This sheet is stacked to make the 70 mm long stator core of a 1.5 kW servo motor; 140 go into each motor, 7 million a year.

What it meets, from the motor's axis:
- Outside: an aluminium housing bored 122.00 mm, put on at 150 °C. It must still hold 21.5 N m at 110 °C, by the fit alone.
- Inside: a ten-pole magnet rotor, 72.5 mm across, turning at up to 3,000 rpm.
- Twelve coils, 30 degrees apart, each of 47 turns of 0.9 mm wire wound in place over 0.25 mm paper.
- Plastic end caps, each with a 2.42 mm peg at 56.3 mm radius on a coil's centre line.

The stack must go into the housing at one angle only, because the leads leave through a hole. The rotor core needs an equal number of sheets, 62.6 mm across.

At 3,000 rpm ten poles reverse the field at 250 Hz, so the core is 0.5 mm electrical steel, M400-50A. Millions a year pay for a progressive die, and a bore of 74 lets the rotor's 62.6 sheet be blanked from the middle first. It also leaves 0.75 to the rotor.

The outside is 122.18. Aluminium on steel loses 0.0014 of fit a kelvin, so 0.05 remains at 110 °C, far more than 21.5 N m needs.

Each tooth is 13 wide. With 0.8 T over the 19.4 pitch at the bore it carries 1.2 T. The yoke takes half a tooth's flux through 5.2 behind the slots, so about 1.5 T. Half a slot has some 90 mm² for 30 mm² of copper. The slot mouths are 3 wide, for the wire to enter.

Twelve 2.5 holes take the caps' pegs. One notch in the rim, 2.6 wide and off centre, clocks the sheets to each other and the stack to the lead hole.

The model, in build123d:

```python
"""Stator lamination."""

import math
from build123d import *

SHEET_T = 0.5
STATOR_D, STATOR_BORE, TEETH, TOOTH_W, SLOT_MOUTH = 122, 74, 12, 13, 3
TOOTH_TIP, TOOTH_ROOT, PEG_R, PEG_HOLE = 38.5, 54, 56.3, 2.5  # along a tooth
STATOR_NOTCH, STATOR_NOTCH_AT = (2.6, 6), (20, -58.5)  # clocks the sheets in the stack, and the stack to the lead hole
STATOR_GRIP = 0.18  # shrink fit: aluminium on steel loses 0.0014 a kelvin, so 0.05 is left at 110 C, good for 300 N m


def polar(r, angle):
    return r * math.cos(math.radians(angle)), r * math.sin(math.radians(angle))


def turn(point, angle):
    return polar(math.hypot(*point), math.degrees(math.atan2(point[1], point[0])) + angle)


def about(centre, size, more=0):
    """The limits of a rectangle of that size round a centre."""
    return centre[0] - size[0] / 2 - more, centre[0] + size[0] / 2 + more, centre[1] - size[1] / 2 - more, centre[1] + size[1] / 2 + more


TOOTH_ANGLES = [(k + 0.5) * 360 / TEETH for k in range(TEETH)]


def outline(plane, points):
    with BuildSketch(plane) as sketch:
        area = sum(a[0] * b[1] - a[1] * b[0] for a, b in zip(points, [*points[1:], points[0]]))
        Polygon(*(points if area > 0 else points[::-1]), align=None)
    return sketch.sketch


def panels(plane, limits, r=0):
    """Rectangles, each given by (a0, a1, b0, b1) in the plane."""
    with BuildSketch(plane) as sketch:
        for a0, a1, b0, b1 in limits:
            with Locations(((a0 + a1) / 2, (b0 + b1) / 2)):
                RectangleRounded(a1 - a0, b1 - b0, r) if r else Rectangle(a1 - a0, b1 - b0)
    return sketch.sketch


def panel(plane, limits, r=0):
    return panels(plane, [limits], r)


def slot_points(inset=0):
    """One side of the slot that lies on +x, from its mouth to the yoke."""
    half = 180 / TEETH
    tip, flank, root = TOOTH_TIP + inset, TOOTH_W / 2 + inset, TOOTH_ROOT - inset
    mouth = tip * math.tan(math.radians(half)) - SLOT_MOUTH / 2 / math.cos(math.radians(half))
    return [turn(p, half) for p in ((tip, -mouth), (tip, -flank), (root, -flank))] + [(root / math.cos(math.radians(half)), 0)]


def slot_outline():
    upper = [(STATOR_BORE / 2 - 1, SLOT_MOUTH / 2), *slot_points()]
    return upper + [(x, -y) for x, y in upper[-2::-1]]


STATOR_PEGS = [polar(PEG_R, a) for a in TOOTH_ANGLES]

with BuildPart() as sheet:
    with BuildSketch():
        Circle((STATOR_D + STATOR_GRIP) / 2)
        Circle(STATOR_BORE / 2, mode=Mode.SUBTRACT)
        with PolarLocations(0, TEETH):
            add(outline(Plane.XY, slot_outline()), mode=Mode.SUBTRACT)
        with Locations(*STATOR_PEGS):
            Circle(PEG_HOLE / 2, mode=Mode.SUBTRACT)
        add(panel(Plane.XY, about(STATOR_NOTCH_AT, STATOR_NOTCH)), mode=Mode.SUBTRACT)
    extrude(amount=SHEET_T)

result = sheet.part
```
